Trolleys are pushed over a cart's centre beam by hand, and their castors knock against its painted sides. Each side needs a guard. Datum: the side's lower edge, x from the cart's middle toward the open end.
- Flat steel side: x −365 to 560, height 0 to 79 mm.
- From x 410 its lower edge rises evenly to height 64 at x 560.
- The castors pass 30 mm or more from the steel when the trolley is straight, and touch when it is not.
- Nothing may hang below the steel edge or stand out far enough to narrow the lane noticeably.
- Indoor use, with scuffing at every change of trolley.
- Both sides of six carts: 480 a year.

A soft face spares both paint and castors. I choose 3 mm EPDM sheet, which takes only a tenth of the 30 mm gap.

The piece is flat, so it is laser cut and needs no mould. It has no holes, because it is bonded to the side and a screw head would catch the castors.

It covers the full 79 mm height from x −290 to 370. From there to its end at x 505 the lower edge rises at the same slope as the beam's. Since it starts 40 mm earlier, it stays 17 mm above the steel edge there, and no rubber lip hangs free where trolleys enter. At the outer end 21 mm of height remains. The outline is the same for both sides when turned over.

The model, in FreeCAD:

```python
"""Beam skirt. Takes the knocks of a trolley's castors; the beam's lower edge lies on y = 0."""

import FreeCAD as App
import Part
from FreeCAD import Vector

CART_T = 5
CART_R = 6
BEAM_Z = (125, 215)
BEAM_SIDE, BEAM_TAPER = BEAM_Z[1] - BEAM_Z[0] - CART_T - CART_R, (150, 15)  # the flat of its sides; their taper: length, depth at its end
SKIRT_X = (-290, 505)
SKIRT_KNEE = 370
SKIRT_T = 3

start, end = SKIRT_X
outline = Part.makePolygon([
    Vector(start, 0, 0),
    Vector(SKIRT_KNEE, 0, 0),
    Vector(end, (end - SKIRT_KNEE) * (BEAM_SIDE - BEAM_TAPER[1]) / BEAM_TAPER[0], 0),
    Vector(end, BEAM_SIDE, 0),
    Vector(start, BEAM_SIDE, 0),
    Vector(start, 0, 0),
])
skirt = Part.Face(outline).extrude(Vector(0, 0, SKIRT_T))

result = skirt
Part.show(result)
```
